A cover is wanted for the motor box at the shoulder of a teaching robot arm. It keeps fingers out and comes off when the motor is changed.

Use the box's rim as datum height, with x = 0 on the turning axis. The box measures 73.2 × 41.2 mm at the rim, corners R3, centred at x = −7.5, with 2 mm walls. Its front wall is cut away for the motor, whose case ends 0.45 mm below the rim. The other three walls run up to the rim. Screw posts stand at x = −37 and x = 21 on the centre line, their tops 1.8 mm below the rim, with pilots 10 mm deep. The screws are 3x10 with heads 5.6 mm across and 2.4 mm high.

The arm passes overhead at 48 mm radius from an axis 10.3 mm below the rim. No load beyond handling. 4,000 a year.

With only handling loads, a 2 mm ABS plate matching the box's outline is enough, and a two-plate mould makes it without slides. Its top corner stays about 46 mm from the shoulder axis, inside the arm's 48 mm sweep.

Each screw head sits nearly flush in a recess 2.2 mm deep. The plate is too thin for that, so a cup 8.6 mm across hangs 1.8 mm below it and lands on the post. This leaves 1.6 mm under the head and gives the screw 8.4 mm in the post.

Short lips, 1 mm high, locate the lid against the two end walls and the rear wall with 0.15 mm of play. The front has none, because the motor's opening is there. The top edge is rounded to 0.8 mm.

CAD program (FreeCAD, mm):

```python
"""Turret lid."""

import math
import FreeCAD as App
import Part
from FreeCAD import Vector

WALL = 2
DRAFT = 0.5
SLOPE = math.tan(math.radians(DRAFT))
INSIDE_R = 0.5
M3_CLEAR = 3.2
TURRET_LENGTH, TURRET_WIDTH, TURRET_HEIGHT, TURRET_X, TURRET_R = 73, 41, 27, -7.5, 3
SHOULDER_HEIGHT = 16.7
LID_SCREW_XS = (-37, 21)
LID_CUP_D, LID_RECESS_D, LID_RECESS, LID_CUP_FLOOR = 8.6, 6.2, 2.2, 1.6
LID_CUP = LID_RECESS + LID_CUP_FLOOR - WALL
LIP_T, LIP_HEIGHT, LIP_PLAY = 1.1, 1, 0.15


def rounded_rectangle(length, width, radius, z):
    """A wire with rounded corners, centred on the turret at the height z."""
    x, y = length / 2 - radius, width / 2 - radius
    corners = ((x, y, 0), (-x, y, 90), (-x, -y, 180), (x, -y, 270))
    arcs = [
        Part.makeCircle(radius, Vector(TURRET_X + cx, cy, z), Vector(0, 0, 1), angle, angle + 90)
        for cx, cy, angle in corners
    ]
    outline = []
    for arc, following in zip(arcs, arcs[1:] + arcs[:1]):
        outline += [arc, Part.makeLine(arc.Vertexes[-1].Point, following.Vertexes[0].Point)]
    return Part.Wire(outline)


def lip(x, y, length, width):
    """A lip under the lid, centred on x and y."""
    return Part.makeBox(length, width, LIP_HEIGHT, Vector(x - length / 2, y - width / 2, -LIP_HEIGHT))


def peg(x, z, d, height, draft=DRAFT):
    """A drafted round boss or core pin, d across at its root, that hangs down from z."""
    tip = d / 2 - height * math.tan(math.radians(draft))
    return Part.makeCone(tip, d / 2, height, Vector(x, 0, z - height))


def blend(shape, z, d, radius=INSIDE_R):
    """Rounds the roots of the bosses, d across, that stand at the height z."""
    rings = [e for e in shape.Edges if isinstance(e.Curve, Part.Circle) and abs(e.CenterOfMass.z - z) < 0.01]
    return shape.makeFillet(radius, [e for e in rings if abs(e.Curve.Radius - d / 2) < 0.1])


grow = 2 * (TURRET_HEIGHT - SHOULDER_HEIGHT) * SLOPE
length, width = TURRET_LENGTH + grow, TURRET_WIDTH + grow
inset = WALL * math.tan(math.radians(1))
lid = Part.makeLoft(
    [
        rounded_rectangle(length, width, TURRET_R, 0),
        rounded_rectangle(length - 2 * inset, width - 2 * inset, TURRET_R - inset, WALL),
    ],
    True,
    True,
)
lid = lid.makeFillet(0.8, [e for e in lid.Edges if e.CenterOfMass.z > WALL - 0.01])

# Lips find the end walls and the far wall
lip_x = length / 2 - WALL - LIP_PLAY - LIP_T / 2
lips = [lip(TURRET_X + sx * lip_x, sy * width / 4, LIP_T, 9) for sx in (-1, 1) for sy in (-1, 1)]
lips.append(lip(TURRET_X, width / 2 - WALL - LIP_PLAY - LIP_T / 2, length / 2, LIP_T))

cups = [peg(x, 0, LID_CUP_D, LID_CUP, 2) for x in LID_SCREW_XS]
lid = lid.multiFuse(lips + cups).removeSplitter()
for x in LID_SCREW_XS:
    lid = lid.cut(peg(x, WALL, LID_RECESS_D, LID_RECESS, 1))
    lid = lid.cut(Part.makeCylinder(M3_CLEAR / 2, 4 * WALL, Vector(x, 0, -2 * WALL)))
lid = blend(lid, 0, LID_CUP_D)

result = lid
Part.show(result)
```
